- One of two side plates that join a robot's hip block to the servo that lifts the leg.
- Datum: the lift axis, with x pointing outward along the leg.
- Servo disc: 20 mm across, M3 threads at x = ±7 mm, and a central boss 4.9 mm across and 1.3 mm high.
- Hip block: its end face is 26 mm wide and runs from x = -28.5 to -18.5 mm, flush with the disc. At x = -23.5 mm it has a 2.8 mm peg, 1.8 mm high, and pilot holes for 2.9 mm screws 8 mm to each side.
- Load: the stalled servo's 4.9 N·m, all through one plate in the worst case, with 35 N up or down at the lift axis.
- The leg turns on the inner side, so nothing may stand out there.
- Indoors, with sand about.
- 36 a year.

All the load lies in the plate's plane, so I cut it from flat 2 mm phenolic laminate on the router, with no second operation.

It is 26 mm wide, like the block, and 41.5 mm long. The weakest section runs through the three holes at the block. Its section modulus is about 160 mm³, so 4.9 N·m and 35 N at 23.5 mm give 36 MPa at most. At the disc, two screws 14 mm apart carry 350 N each, which is 58 MPa where a 3 mm screw bears on its hole. Both are acceptable for a stall.

Screws alone would let the plate shift in their 3.2 mm clearance holes. A 5 mm hole over the disc's boss and a 3 mm hole over the peg locate it instead. At 2 mm the plate is thicker than boss and peg are high, so neither stands out. The outer end reaches 3 mm past the disc and has 8 mm corners.

The model, in build123d:

```python
"""Hip cheek."""

from functools import cache
from build123d import *

HIP_LENGTH = 45
DISC_PCD = 14
CLEAR_M3 = 3.2
PLATE_T = 2
BLOCK_X = 21.5
BLOCK_T = 10
BLOCK_BAR = 26
BLOCK_SCREWS = 8
PEG_D = 3
CHEEK_END = 13
CHEEK_CORNER = 8
DISC_CENTRE_HOLE = 5


def turned(point, angle):
    """A point of the plane, turned about the origin."""
    return tuple(Vector(*point).rotate(Axis.Z, angle))[:2]


DISC_HOLES = [turned((DISC_PCD / 2, 0), a) for a in (0, 180, 90, 270)]
ARM_SCREWS = [(BLOCK_X, -BLOCK_SCREWS), (BLOCK_X, BLOCK_SCREWS)]


def cut_circles(points, d):
    """Circles for holes, as a sketch of their own that the caller subtracts or adds."""
    with BuildSketch() as holes:
        with Locations(*points):
            Circle(d / 2)
    return holes.sketch


@cache
def make_hip_cheek():
    """About the lift axis: joins a disc of the lift servo to the block."""
    block = BLOCK_X - HIP_LENGTH
    with BuildPart() as part:
        with BuildSketch() as plan:
            with Locations((CHEEK_END, 0)):
                Rectangle(CHEEK_END - block + BLOCK_T / 2, BLOCK_BAR, align=(Align.MAX, Align.CENTER))
            fillet(plan.vertices().group_by(Axis.X)[-1], CHEEK_CORNER)
            fillet(plan.vertices().group_by(Axis.X)[0], 2)
            add(cut_circles(DISC_HOLES[:2] + [(block, y) for _, y in ARM_SCREWS], CLEAR_M3), mode=Mode.SUBTRACT)
            add(cut_circles([(block, 0)], PEG_D), mode=Mode.SUBTRACT)
            Circle(DISC_CENTRE_HOLE / 2, mode=Mode.SUBTRACT)
        extrude(amount=PLATE_T)
    return part.part


result = make_hip_cheek()
```
